A quadcopter's battery rides on this plate, which also ties the tops of eight standoffs together.

Positions in mm from the electronics stack's centre, nose towards -y:

- M3 standoffs at (±12.6, -68.5), (±12, -29.2), (±15, 29.4) and (±16, 75.4).
- Tabs of two side plates come up from below: 2 thick, 4.5 long, at x ±11.5, y -59.85 and -37.85.
- A flight camera sits below the nose and tilts up to 40°. Keep the room above its lens open ahead of y -62, 7 to each side of the centre.
- An action camera's mount is screwed on over the front four standoffs and presses with 15 N.
- The battery lies on a pad between y -32 and 71 and presses with 29 N at full thrust.
- Antenna leads are tied down at the tail.

Make it light. 5,000 a year.

The load to size for is the battery's 29 N between the standoffs at y -29.2 and 29.4, a span of 58.6 mm. With the load at mid-span the moment is 29 x 58.6/4 = 425 N mm.

In 2 mm phenolic laminate, with about 19.8 mm of material left across the windows there, that gives 425 / (19.8 x 2²/6) = 32 MPa. The sheet bears about 100 MPa, so I can afford the windows: two on the centre line and three pairs beside it.

The nose is a fork. Its notch has a rounded back, is about 16 mm wide at y -64.5 and opens towards the front, so the lens looks up between the two front screws.

Everything is flat, so one routing job makes it. The tab slots are 2.25 x 4.75 mm with relieved corners, which lets the plate drop over all four tabs at once. Two angled slots at the tail take cable ties.

The part in build123d (millimetres):

```python
"""Top plate."""

from build123d import *

TOP_T = 2
SIDE_T = 2
M3_CLEAR = 3.2
CAMERA_WIDTHS, CAMERA_PLAY = (19, 20), 0.1
POST_D = 5
NOSE_POST = ((max(CAMERA_WIDTHS) + POST_D) / 2 + CAMERA_PLAY, -68.5)
CAGE_POST, MID_POST, TAIL_POST = (12, -29.2), (15, 29.4), (16, 75.4)
TIE_SLOT_W = 1.6
NOSE_FORK = [(0, -58.8, 0), (7.4, -58.8, 6.5), (9, -72, 3.1), (15.6, -72, 3.1)]
TOP_OUTLINE = [*NOSE_FORK, (15.3, -30, 20), (19.7, -14.5, 8), (17.6, -5, 25), (18.6, 7, 25), (22.2, 16.5, 6), (18.8, 24.5, 6), (19.2, 30.5, 4),
               (15.7, 38, 15), (15.7, 64, 5), (19.2, 68, 3), (19.2, 79, 3.4), (10.8, 79.3, 1.5), (0, 64.5, 6)]
TOP_NOSE_WINDOW = [(0, -53, 0), (6.3, -53, 1.5), (8.3, -48.5, 1.5), (0, -37, 1.5)]
TOP_TIE_SLOTS = [(9.8, 72.3, 4, 57)]
DECK_MID_WINDOWS = [[(0, 16, 1.2), (5.1, 26.5, 4), (2.2, 38.3, 1.5), (0, 38.3, 0)]]
DECK_SIDE_WINDOWS = [[(4.2, -6.3, 1.2), (4.2, -24.2, 1.2), (11.9, -19, 1.2)],
                     [(4.2, 0, 5), (13.2, -9.5, 1.2), (12.2, 5, 25), (15.7, 17.3, 2.5), (11.5, 23.3, 1.5), (4.2, 13.3, 6)],
                     [(9.4, 32.5, 1.1), (9.4, 62.3, 1.3), (6.6, 62.3, 1.3), (4.2, 58, 5), (4.2, 47, 10)]]
CAGE_Y = (NOSE_POST[1] + CAGE_POST[1]) / 2
CAGE_INSIDE = 21
TAB_X = 11
TAB_W = 4.5
TAB_PLAY = 0.25
TAB_RELIEF = 1.6
SIDES = (1, -1)


def whole(half):
    """The corners of a symmetric outline, from its half. A sharp corner on the centre line is a straight edge."""
    right = [c for c in half if c[0] or c[2:] != (0,)]
    return right + [(-c[0], *c[1:]) for c in reversed(half) if c[0]]


def mirrored(corners):
    return [(-x, y, r) for x, y, r in reversed(corners)]


def rounded(corners):
    """A sketch through the corners, each rounded by its radius."""
    with BuildSketch() as sketch:
        with BuildLine():
            FilletPolyline(*[c[:2] for c in corners], radius=[c[2] for c in corners], close=True)
        make_face()
    return sketch.sketch


def pair(x, y):
    return [(side * x, y) for side in SIDES]


TALL_POSTS = pair(*NOSE_POST) + pair(*CAGE_POST)
SHORT_POSTS = pair(*MID_POST) + pair(*TAIL_POST)
TAB_SLOTS = [slot for end in SIDES for slot in pair((CAGE_INSIDE + SIDE_T) / 2, CAGE_Y + end * TAB_X)]


def windows(middle, sides, tie_slots=()):
    """A plate's windows: those on the centre line, those in pairs, and the slots for cable ties."""
    with BuildSketch() as sketch:
        for half in middle:
            add(rounded(whole(half)))
        for corners in sides:
            add(rounded(corners))
            add(rounded(mirrored(corners)))
        for x, y, length, angle in tie_slots:
            for side in SIDES:
                with Locations((side * x, y)):
                    SlotOverall(length, TIE_SLOT_W, rotation=side * angle)
    return sketch.sketch


def tab_slots():
    """Slots for the side plates' tabs, relieved at their corners."""
    width, length = SIDE_T + TAB_PLAY, TAB_W + TAB_PLAY
    with BuildSketch() as sketch:
        with Locations(*TAB_SLOTS):
            Rectangle(width, length)
            with GridLocations(width, length - TAB_RELIEF, 2, 2):
                Circle(TAB_RELIEF / 2)
    return sketch.sketch


with BuildPart() as part:
    extrude(rounded(whole(TOP_OUTLINE)), TOP_T, dir=(0, 0, 1))
    extrude(windows([TOP_NOSE_WINDOW, *DECK_MID_WINDOWS], DECK_SIDE_WINDOWS, TOP_TIE_SLOTS), TOP_T, dir=(0, 0, 1), mode=Mode.SUBTRACT)
    extrude(tab_slots(), TOP_T, dir=(0, 0, 1), mode=Mode.SUBTRACT)
    with Locations(*TALL_POSTS, *SHORT_POSTS):
        Hole(M3_CLEAR / 2)

result = part.part
```
